Once a reagent pump has been calibrated, something must lock the adjuster to the knob and close the hole. That is this insert.

Z 0 is the floor of a round recess in the knob's top, 30.2 across and 1 deep. Eight slots, 45° apart, pass through the floor from radius 13.3 to 14.7, each 17.5° long. The wall outside them ends at Z −6.5, where it can be caught from below.

On the axis is the adjuster, with a 6.2 mm hexagon hole through its 2.9 mm top wall. Its upper face may stand anywhere from Z −2.1 to −4.1. Under it lies the piston's glass tube, 7.9 in bore. One turn of the adjuster changes the dose by 0.2 ml, and locking should not shift it by more than 0.01 ml.

The insert must stay in when the knob is handled, but staff should be able to lift it with a small blade. Splashes of reagent reach it. 8,000 a year.

The insert has to grip knob and adjuster at once, so a disc carries a hexagon in the middle and two snap fingers near its edge. It is moulded in PP, which bends repeatedly without cracking.

The hexagon is 6 mm across flats and 5.6 long. With the adjuster at its lowest, 1.5 mm still engages. At its highest, the hexagon's 6.9 mm corners run freely into the glass tube. A hole from below keeps its wall near 1.2 mm.

Eight slots and six flats give 24 places a turn, 0.2 / 24 = 0.008 ml apart, so the nearest one is always close enough.

The fingers are 4 mm wide, 1 mm thick at the root and 8.5 long. Their barbs must yield by 0.45 mm to pass the slots, a strain of about 1.5 × 1 × 0.45 / 6.7² = 1.5 %. A notch in the rim, with a ledge behind it, takes the blade.

CAD program (FreeCAD, mm):

```python
"""Knob insert. Its hexagon and two snap fingers lock the adjuster to the knob"""

import math

import FreeCAD as App
import Part
from FreeCAD import Vector

TAPER = 0.5
HEX = 6
FINGER_R = 14.7
FINGER_L = 6.5
FINGER_W = 4
INSERT_R = 15


def spin(*points):
    """Revolves an outline of (r, z) about Z; (r, z, R) rounds that corner."""
    # The seam lies at -Y, clear of the fingers and the notch
    corners = [Vector(0, -p[0], p[1]) for p in points]
    bends = []
    for i, p in enumerate(points):
        corner = corners[i]
        start = middle = end = corner
        if len(p) == 3:
            back = (corners[i - 1] - corner).normalize()
            ahead = (corners[(i + 1) % len(corners)] - corner).normalize()
            half = back.getAngle(ahead) / 2
            start = corner + back * (p[2] / math.tan(half))
            end = corner + ahead * (p[2] / math.tan(half))
            middle = corner + (back + ahead).normalize() * (p[2] / math.sin(half) - p[2])
        bends.append((start, middle, end))
    edges = []
    for i, (start, middle, end) in enumerate(bends):
        edges.append(Part.LineSegment(bends[i - 1][2], start).toShape())
        if len(points[i]) == 3:
            edges.append(Part.Arc(start, middle, end).toShape())
    outline = Part.Face(Part.Wire(edges))
    return outline.revolve(Vector(0, 0, 0), Vector(0, 0, 1), 360)


def rectangle(length, width, z):
    x, y = length / 2, width / 2
    return Part.makePolygon([Vector(-x, -y, z), Vector(x, -y, z), Vector(x, y, z), Vector(-x, y, z), Vector(-x, -y, z)])


def hexagon(across_flats, z):
    radius = across_flats / 2 / math.cos(math.radians(30))
    points = [Vector(radius * math.cos(math.radians(a)), radius * math.sin(math.radians(a)), z) for a in range(0, 360, 60)]
    return Part.makePolygon(points + points[:1])


r, barb = FINGER_R - 0.05, -FINGER_L
slope = 2 * math.tan(math.radians(TAPER))  # width lost per mm of depth

fingers = spin((r - 1, 0), (r, 0), (r, barb + 0.05), (r + 0.5, barb - 0.2), (r + 0.5, barb - 0.6), (r - 0.1, barb - 2), (r - 0.6, barb - 2))
depth = 2 - barb
fingers = fingers.common(Part.makeLoft([
    rectangle(3 * INSERT_R, FINGER_W, 0),
    rectangle(3 * INSERT_R - slope * depth, FINGER_W - slope * depth, -depth),
], True, True))

disc = spin((0, 1.6), (10, 1.6, 50), (INSERT_R, 1.3), (INSERT_R, 0), (0, 0))
stem = Part.makeLoft([hexagon(HEX, 0), hexagon(HEX - slope * 5.6, -5.6)], True, True)
body = disc.fuse(fingers).fuse(stem)
body = body.cut(Part.makeCone(3.4 / 2, 3.6 / 2, 5.6, Vector(0, 0, 0), Vector(0, 0, -1)))

# a notch, and behind it a ledge for the blade that lifts it
body = body.cut(Part.makeBox(4, 3, 4, Vector(-2, INSERT_R - 1.5, -2)))
body = body.cut(Part.makeBox(4, 7, 1.4, Vector(-2, INSERT_R - 3.5, -0.7)))

result = body.removeSplitter()
Part.show(result)
```
